Each end of a gripper's two air cylinders is closed by a cover that also guides the 6 mm piston rod. The seat in the body is 12 mm in bore and 8.5 mm deep, and ends in a step to an 11 mm room. The cover's inner face must stand 1 mm beyond that step, as the piston stops against it. A retaining plate, 0.8 mm thick, lies outside the cover, held by a ring whose inner face is 1.5 mm below the body's end.

The cover carries a bush of 6 × 8 × 4 mm, a rod seal of 6 × 9 × 2 mm that goes in from outside, and an O-ring of 10 × 1 mm. Proof pressure is 1.2 MPa, and the rod brings up to 31 N sideways. Yearly need: 12,000.

All the faces are round and must share an axis, so the cover is turned from 6061-T6 bar. The outside, bush seat and O-ring groove come in one chucking, which keeps the rod central in the cylinder.

The room sets the length: 1 + 8.5 − 1.5 − 0.8 = 7.2 mm. It is spent on 4 mm of bush, 0.9 mm of solid web and an open 2.3 mm counterbore for the seal, which can then be pushed straight in. The O-ring groove has a floor of 10.4 mm. It squeezes the 1 mm cord to 0.8 mm, or 20%, and leaves 1.2 mm of wall over the bush.

The body is 11.94 mm across, to locate in the seat. The nose is 10.6 mm and clears the room's wall by 0.2 mm. Proof pressure pushes outward with 1.2 × 85 = 102 N, which the retaining plate and ring take.

The part in CadQuery (millimetres):

```python
"""Rod cover. Its inner face lies on z = 0, 1 mm beyond the seat's step, and z points out of the body."""

import cadquery as cq

LOOSE = 0.2  # of seats that locate nothing
LEAD, SMALL_EDGE = 0.3, 0.2  # lead-in chamfer, broken edge
BODY_L = 51
END_X = BODY_L / 2
CHAMBER_L = 32
SEAT_D, NOSE_L = 12, 1  # the seat locates a rod cover, whose nose stands in the end room
SEAT_DEPTH = END_X - CHAMBER_L / 2 - NOSE_L
END_ROOM_D = 11
RING_GROOVE_W = 0.7
RING_MARGIN = 0.8
BUSH_D = 8
SEAL_COVER_T = 0.8
COVER_D, NOSE_D = SEAT_D - 0.06, END_ROOM_D - 2 * LOOSE  # the cover grows 0.02 as the bush goes in
COVER_L = NOSE_L + SEAT_DEPTH - RING_MARGIN - RING_GROOVE_W - SEAL_COVER_T
COVER_BORE, ROD_BUSH_L = 6.8, 4
ORING_GROOVE_D = 10.4
ORING_GROOVE_W = 1.3
ORING_Z = 2.9
ROD_SEAL_D = 9
SEAL_DEPTH = 2.3

nose = cq.Workplane("XY").circle(NOSE_D / 2).extrude(NOSE_L).faces("<Z").edges().chamfer(LEAD)
oring_groove = (
    cq.Workplane("XY", origin=(0, 0, ORING_Z))
    .circle(SEAT_D / 2)
    .circle(ORING_GROOVE_D / 2)
    .extrude(ORING_GROOVE_W)
)

cover = (
    cq.Workplane("XY", origin=(0, 0, NOSE_L))
    .circle(COVER_D / 2)
    .extrude(COVER_L - NOSE_L)
    .faces("<Z or >Z")
    .edges()
    .chamfer(SMALL_EDGE)
    .union(nose)
    .faces("<Z")
    .workplane(origin=(0, 0, 0))
    .cboreHole(COVER_BORE, BUSH_D, ROD_BUSH_L)
    .faces(">Z")
    .workplane(origin=(0, 0, COVER_L))
    .hole(ROD_SEAL_D, SEAL_DEPTH)
    .faces("<Z")
    .edges(cq.selectors.RadiusNthSelector(0))
    .chamfer(LEAD)
    .faces(">Z")
    .edges(cq.selectors.RadiusNthSelector(0))
    .chamfer(LEAD)
    .cut(oring_groove)
)

result = cover
```
